Sliding key that locks two housings of a laptop stand's joint in 15° steps. 600,000 a year.

- Datum: joint axis and the cup's rim; heights run outward.
- Cup: 24 tooth gaps from -1.5 down to a floor at -11, 2.6 mm wide at radius 14.8 and 1.6 at 16.5, with 0.5° draft.
- Turning housing: 24 gaps from -1.3 up to 3.0, 2.4 mm wide at radius 14.8 and 1.4 at 16.5, narrowing by 4°. Inside them a sleeve of 12.1 mm radius and a web reach down to 0.5. Between the gaps, the bores of cup and turning housing are 15.0 mm in radius at the mouth.
- Centre post: 9 mm, 8 across flats.
- Spring on the inner side, 11.1 mm outside, 9.7 mm long when locked; 10 N, rising to 21 N.
- The button's two tongues, 1.1 × 3 mm, stand 6.7 mm off the axis, square to the flats. They snap behind 1.5 mm of material, and their shoulders push at height 0.2.
- Stroke 4.3 mm, ending on the cup's floor; the turning housing must then be free.
- Torque 16 N·m.

The gear slides under spring force and carries 16 N·m, so I mould it in acetal, which runs well on plastic housings and keeps its size.

It is widest at height -1.3, where the mould parts. The outer half is 3.8 mm long and tapers by 4° to seat in the turning housing without play. The inner half is 5.4 mm long, so it meets the floor after exactly 4.3 mm; the outer end then stands 0.5 mm clear of the turning housing.

Flank pressure is 1.0 kN / (24 × 3.3 × 1.3 mm) = 10 MPa, or 30 MPa if a third of the teeth bear. The last 0.5 mm of each tooth is cut at 30° to find the next gap.

A 1.5 mm web carries the spring, the post's hole and two slots for the tongues. The rim is 2 mm thick under the teeth, which leaves 0.7 mm to the sleeve. One tooth is cut back 0.4 mm, so that the gate's stub on it can't rub.

The part in CadQuery (millimetres):

```python
"""Gear. Widest at z = 0, under its web; the tapered half locks in the dial housing, and the two slots take the button's barbs."""

import math

import cadquery as cq

DRAFT, FINE_DRAFT = 1, 0.5  # the fine one on the teeth
PLAY = 0.2
PIVOT_PLAY = 0.3
TEETH, ROOT_R, TIP_R, TOOTH_ROOT, TOOTH_TIP = 24, 14.8, 16.3, 2.4, 1.5
TOOTH_TAPER = 4
LEAD_IN = 0.5
GEAR_OUT, GEAR_WEB, GEAR_RIM, STROKE = 3.8, 1.5, 2, 4.3
GEAR_GATE = TIP_R - 0.4  # one tooth is cut back, so that the gate's vestige on it clears both housings
CUP_DEPTH = 11
REBATE = 1.5
POST_D = 9
POST_FLATS = 8
TONGUE_W = 3
GEAR_SLOT_IN = 5.5
GEAR_SLOT_OUT = 7.4
MOUTH = PLAY - REBATE  # heights from the cup's rim, locked; here the dial housing's teeth begin and the gear is widest
SPRING_L = CUP_DEPTH + MOUTH
GEAR_IN = SPRING_L - STROKE


def teeth(z=0, inset=0):
    """The gear's outline at height z, drawn in by the inset all round."""
    slope = (TOOTH_ROOT - TOOTH_TIP) / 2 / (TIP_R - ROOT_R)
    root = ROOT_R - inset
    # distance of a flank's line from the axis, and the angle at which it meets the root circle
    reach = (TOOTH_ROOT / 2 + slope * ROOT_R) / math.hypot(1, slope) - inset
    foot = math.atan2(1, slope) - math.acos(reach / root)
    pitch = 2 * math.pi / TEETH

    def polar(r, angle):
        return r * math.cos(angle), r * math.sin(angle)

    outline = cq.Workplane("XY", origin=(0, 0, z)).moveTo(*polar(root, -foot))
    for i in range(TEETH):
        middle = i * pitch
        tip = (GEAR_GATE if i == 0 else TIP_R) - inset
        land = reach * math.hypot(1, slope) - slope * tip
        corner_r, corner = math.hypot(tip, land), math.atan2(land, tip)
        outline = (
            outline.lineTo(*polar(corner_r, middle - corner))
            .lineTo(*polar(corner_r, middle + corner))
            .lineTo(*polar(root, middle + foot))
            .threePointArc(polar(root, middle + pitch / 2), polar(root, middle + pitch - foot))
        )
    return outline.close().val()


def post(play=0):
    """The flats key the gear, so that its slots line up with the button's tongues."""
    flats = cq.Workplane("XY").rect(POST_FLATS + 2 * play, 2 * POST_D).extrude(GEAR_WEB)
    return cq.Workplane("XY").circle(POST_D / 2 + play).extrude(GEAR_WEB).intersect(flats)


gear = (
    cq.Workplane("XY")
    .add(teeth())
    .toPending()
    .extrude(GEAR_OUT - LEAD_IN, taper=TOOTH_TAPER)
    .faces(">Z")
    .wires()
    .toPending()
    .extrude(LEAD_IN, taper=30)
)
inner_end = teeth(-GEAR_IN, GEAR_IN * math.tan(math.radians(FINE_DRAFT)))
gear = gear.union(cq.Workplane(obj=cq.Solid.makeLoft([teeth(), inner_end])))

for face, depth in ((GEAR_OUT, GEAR_WEB - GEAR_OUT), (-GEAR_IN, GEAR_IN)):
    mouth_r = ROOT_R - GEAR_RIM
    floor_r = mouth_r - abs(depth) * math.tan(math.radians(DRAFT))
    recess = cq.Solid.makeCone(mouth_r, floor_r, abs(depth), cq.Vector(0, 0, face), cq.Vector(0, 0, depth))
    gear = gear.cut(cq.Workplane(obj=recess))

slots = (
    cq.Workplane("XY")
    .rarray(GEAR_SLOT_IN + GEAR_SLOT_OUT, 1, 2, 1)
    .rect(GEAR_SLOT_OUT - GEAR_SLOT_IN, TONGUE_W + PIVOT_PLAY)
    .extrude(GEAR_WEB)
)

result = gear.cut(post(PLAY)).cut(slots)
```
